Rear lighting carrier for a hull-cleaning robot, 60 a year. Datum: centreline at the deck's rear edge, level with the post tops; y aft, z up, mm.

- Posts: M4 at (±74, −9), M3 at (±57, −8). The deck's underside is at z 5.5; the M3 screws come through it.
- Side shells fill y below 1 beyond x ±86, up to the deck's top, z 8.5.
- Brush roller: axis at y 84, z 38; bristles sweep 51.
- Between post tops and deck, foam and the side shells' ledges fill y below −27.
- Foam fills the room below z 0 out to x ±79.5, with a 15 mm hole for the lead at (−28, 20.5). Beyond it, free below to z −15.

It carries an LED strip, 220 × 8 × 2.2, facing up and 47° forward, and on each side two lamps within x 115 to 190: one leaning 30° inward and forward, one 17° outward. Each lamp is 23 across, 12 deep with its lens, and sheds 3 W into the water. Their wires join one 4.5 mm lead at (−28, 20.5) and must be sealed there. Sea water; no load beyond its lamps.

Five lights at different angles, with wire ways between them, make a shape that a cutter cannot reach inside. At 60 a year a mould is out. The bridge is printed in PA12 powder, standing on end, and painted.

A foot 5.5 mm thick fills the gap between posts and deck, so the deck's own M3 screws clamp it; two countersunk M4 screws hold it before the deck goes on. Behind the deck a hollow bar joins two lamp pods, 368 mm over all. Its walls are about 2.5 mm or more, but only 2.0 mm at the upper edge of the strip's recess, 1.3 mm behind the wires' cup, which resin fills, and 0.4 mm between the inner lamps and their air holes (0.6 mm at the outer ones). The pods stay more than 4 mm clear of the bristles.

The strip lies in a recess 4.5 mm deep, on small pips, so that potting resin flows under it. Each lamp sits in a 23.2 mm socket with a 16 mm hole below, where water cools its back. The bar floods through the pods, and three 2.5 mm holes near its top let the air out. The pods need their own: their hollows rise about 5 mm above the way into the bar, and air trapped there would leave the outer lamp's back almost dry and the inner one's half dry. So each pod has two 2.5 mm holes in its rear wall, at x ±147 and ±158, z 15.5. They run forward to y 11, one into the hole below each lamp, and let the water cover more than nine tenths of both backs. A cup at x −28, open below, holds the wire joint in resin.

The model, in build123d:

```python
"""Light bridge, drawn in its place on the robot: the brief's datum lies at (0, 146, 178)."""

import math
from build123d import *

BASE = (Align.CENTER, Align.CENTER, Align.MIN)
HANG = (Align.CENTER, Align.CENTER, Align.MAX)
SIDES = (-1, 1)
CORNERS = [(-1, -1), (1, -1), (-1, 1), (1, 1)]  # front left, front right, rear left, rear right
CLEAR = {2: 2.4, 3: 3.4, 4: 4.5, 5: 5.5, 6: 6.6, 10: 10.2}  # clearance holes
SINK = 2.24  # countersunk head over thread diameter, ISO 10642
WALL = 2.5  # sintered shells
GAP = 0.3  # between sintered pieces
LEAD_D = 4.5
BEND = 3 * LEAD_D + 0.5
PLATE_Z = (76, 151)
HOUSING_Z = (18, 122)
END_WALL = 6
ROOM_Y = 126
WALL_Y = ROOM_Y + END_WALL
LID_T = 6
LID_Z = HOUSING_Z[1] + LID_T
TOWER_H = 50
TOWER_Z = LID_Z + TOWER_H
PORT_PITCH = 28
PORT_L = 20
BAY_Y = WALL_Y + PORT_L + BEND + 0.5
DECK_Z = 186.5
DECK_T = 3
SHELL_IN = 86
SHELL_ROWS = [(112, 210, 141, 60), (130, 219, 146, 66), (148, 222.5, 148, 69), (165, 217.5, 146.5, 67), (180, 205, 141, 62), (190, 194, 136, 57)]  # z, outboard x, end y, corner radius
DECK_SCREWS = [(sx * 57, sy * 138) for sx, sy in CORNERS]
BAR_L = 222
BAR_W = 10
BAR_DEPTH = 4.5
BAR_LEAD_X, BAR_HOLE = BAR_L / 2 - 6, 6
STRIP = (220, 8, 1)
BAR_PIP = (2.4, 0.8)
BRIDGE_Y, BRIDGE_TOP, BRIDGE_LOW, BRIDGE_BAR = (146.5, 175), 200, 178.3, (152.8, 192.3, 47)  # the bar: y, z, slope
BRIDGE_FOOT, BRIDGE_SCREWS = (84, 120), [(s * 74, 137) for s in SIDES]  # half width and front edge of its foot under the deck
LAMP_POD = (152, 156, 64, 37)  # x, y, length, width
POD_LAMPS = [((135, 154, 201.5), (-0.45, -0.22, 0.86)), ((168.5, 154.5, 204.5), (0.27, -0.1, 0.96))]
REFLECTOR_R, REFLECTOR_H, LENS_T = 11.5, 9, 3
SPLICE, SPLICE_CUP = (-PORT_PITCH, BAY_Y, BRIDGE_LOW + 9.5), (28, 10, 12.5)  # the bridge's wires meet their lead in a cup of resin


def sin(angle):
    return math.sin(math.radians(angle))


def cos(angle):
    return math.cos(math.radians(angle))


def pod_lamp_planes():
    return [Plane((sx * x, y, z), z_dir=(sx * u, v, w)) for sx in SIDES for (x, y, z), (u, v, w) in POD_LAMPS]


BRIDGE_PLANE = Plane((0, *BRIDGE_BAR[:2]), (1, 0, 0), (0, -sin(BRIDGE_BAR[2]), cos(BRIDGE_BAR[2])))


def turned(*profile):
    """A body of revolution about z, from (radius, z) corners."""
    with BuildPart(mode=Mode.PRIVATE) as body:
        with BuildSketch(Plane.XZ):
            Polygon(*profile, align=None)
        revolve(axis=Axis.Z)
    return body.part


def block(x, y, z):
    """A box between two values on each axis."""
    return Solid.make_box(abs(x[1] - x[0]), abs(y[1] - y[0]), abs(z[1] - z[0]), Plane((min(x), min(y), min(z))))


def facing(at, way):
    return Plane(at, z_dir=way).location


def sunk(d, depth):
    """A countersunk clearance hole below z = 0."""
    head, hole = SINK * d / 2, CLEAR[d] / 2
    return turned((0, 0), (head, 0), (hole, hole - head), (hole, -depth), (0, -depth))


def bored(d, depth, head=0, above=0):
    """A plain hole below z = 0, with room for a screw's head above."""
    return turned((0, -depth), (d / 2, -depth), (d / 2, 0), *([(head / 2, 0), (head / 2, above), (0, above)] if head else [(0, 0)]))


def cut(tool, places):
    with Locations(*places):
        add(tool, mode=Mode.SUBTRACT)


def bar_room(top):
    """A light bar's recess from its floor up to a height, round the pips that carry the strip."""
    d, high = BAR_PIP
    with BuildPart(mode=Mode.PRIVATE) as room:
        with BuildSketch(Plane.XY.offset(-BAR_DEPTH)):
            RectangleRounded(BAR_L + 0.4, BAR_W + 0.4, 2.2)
        extrude(amount=BAR_DEPTH + top)
        with Locations((0, 0, -BAR_DEPTH)), GridLocations(48, STRIP[1] - d - 1, 5, 2):
            Cylinder(d / 2, high, align=BASE, mode=Mode.SUBTRACT)
    return room.part


def bar_recess():
    with BuildPart(mode=Mode.PRIVATE) as recess:
        add(bar_room(2))
        with Locations((BAR_LEAD_X, 0, 0)):  # the wires are potted here
            Cylinder(BAR_HOLE / 2, BAR_DEPTH + 5, align=HANG)
    return recess.part


def lamp_socket():
    return turned((0, 3), (REFLECTOR_R + 0.1, 3), (REFLECTOR_R + 0.1, -REFLECTOR_H - LENS_T), (0, -REFLECTOR_H - LENS_T))


def lamp_pod(sx, inset=0.0):
    x, y, long, wide = LAMP_POD
    with BuildPart(mode=Mode.PRIVATE) as pod:
        with BuildSketch(Plane.XY.offset(BRIDGE_LOW - 6 - inset)):
            with Locations((sx * x, y)):
                RectangleRounded(long - 2 * inset, wide - 2 * inset, 15 - inset)
        extrude(amount=45)
        for plane in pod_lamp_planes()[1 + sx:3 + sx]:
            split(bisect_by=plane.offset(-inset - (REFLECTOR_H + LENS_T) * bool(inset)), keep=Keep.BOTTOM)
        if not inset:
            fillet(pod.edges().sort_by(Axis.Z)[-1], 14)
            fillet([e for e in pod.edges() if e.bounding_box().min.Z > DECK_Z and not (e.geom_type == GeomType.LINE and abs((e % 0).Y) > 0.7)], 2.5)
    return pod.part


def splice_cup(grow=0.0):
    long, wide, deep = SPLICE_CUP
    with BuildPart(mode=Mode.PRIVATE) as cup:
        with BuildSketch(Plane.XY.offset(BRIDGE_LOW)):
            with Locations(SPLICE[:2]):
                SlotOverall(long + 2 * grow, wide + 2 * grow)
        extrude(amount=deep + grow)
    return cup.part


front, back = BRIDGE_Y
_, mid, slope = BRIDGE_BAR
face = lambda z: (BRIDGE_BAR[0] + (z - mid) / math.tan(math.radians(slope)), z)
with BuildPart() as bridge:
    with BuildSketch(Plane.YZ) as section:
        Polygon((front, BRIDGE_LOW), (back - 2, BRIDGE_LOW), (back - 2, BRIDGE_TOP - 2), face(BRIDGE_TOP), face(DECK_Z), (front, DECK_Z), align=None)
        fillet(section.vertices().sort_by(Axis.Y)[-2:], 3)
    extrude(amount=LAMP_POD[0] - 15, both=True)
    for sx in SIDES:
        add(lamp_pod(sx))
    with BuildSketch(Plane.YZ):  # a closed tube, which floods through the pods
        Polygon((front + 7, BRIDGE_LOW + WALL), (back - 4.5, BRIDGE_LOW + WALL), (back - 4.5, BRIDGE_TOP - 4.5), (163, BRIDGE_TOP - 3.8), (161, BRIDGE_TOP - 9), (front + 7, DECK_Z - 3.5), align=None)
    extrude(amount=LAMP_POD[0] - 15, both=True, mode=Mode.SUBTRACT)
    for sx in SIDES:
        add(lamp_pod(sx, WALL), mode=Mode.SUBTRACT)
        add(block((sx * (SHELL_IN - 1), sx * 200), (120, SHELL_ROWS[3][2] + 1), (PLATE_Z[1], DECK_Z + GAP)), mode=Mode.SUBTRACT)  # stands clear of the side shell
    add(block((-BRIDGE_FOOT[0], BRIDGE_FOOT[0]), (BRIDGE_FOOT[1], front + 7), (TOWER_Z, DECK_Z - DECK_T)))
    cut(bored(CLEAR[3], 8), [(x, y, DECK_Z - DECK_T) for x, y in DECK_SCREWS[2:]])
    cut(sunk(4, 8), [(x, y, DECK_Z - DECK_T) for x, y in BRIDGE_SCREWS])
    add(splice_cup(1.3))  # it is filled from below
    add(splice_cup(), mode=Mode.SUBTRACT)
    cut(bored(5, 6), [facing((SPLICE[0] + s * (SPLICE_CUP[0] / 2 + 2), *SPLICE[1:]), (s, 0, 0)) for s in SIDES])  # the wires' ways into it
    cut(bored(2.5, 6), [facing((x, back, BRIDGE_TOP - 6), (0, 1, 0)) for x in (-100, 0, 100)])  # air leaves here
    cut(bored(2.5, 18), [facing((s * x, back, BRIDGE_TOP - 6.5), (0, 1, 0)) for s in SIDES for x in (147, 158)])  # and here, from below each lamp
    cut(bar_recess(), [BRIDGE_PLANE.location])
    cut(lamp_socket(), [plane.location for plane in pod_lamp_planes()])
    cut(bored(16, REFLECTOR_H + LENS_T + 5), [plane.location for plane in pod_lamp_planes()])  # open below, where the water cools the reflectors

result = bridge.part
```
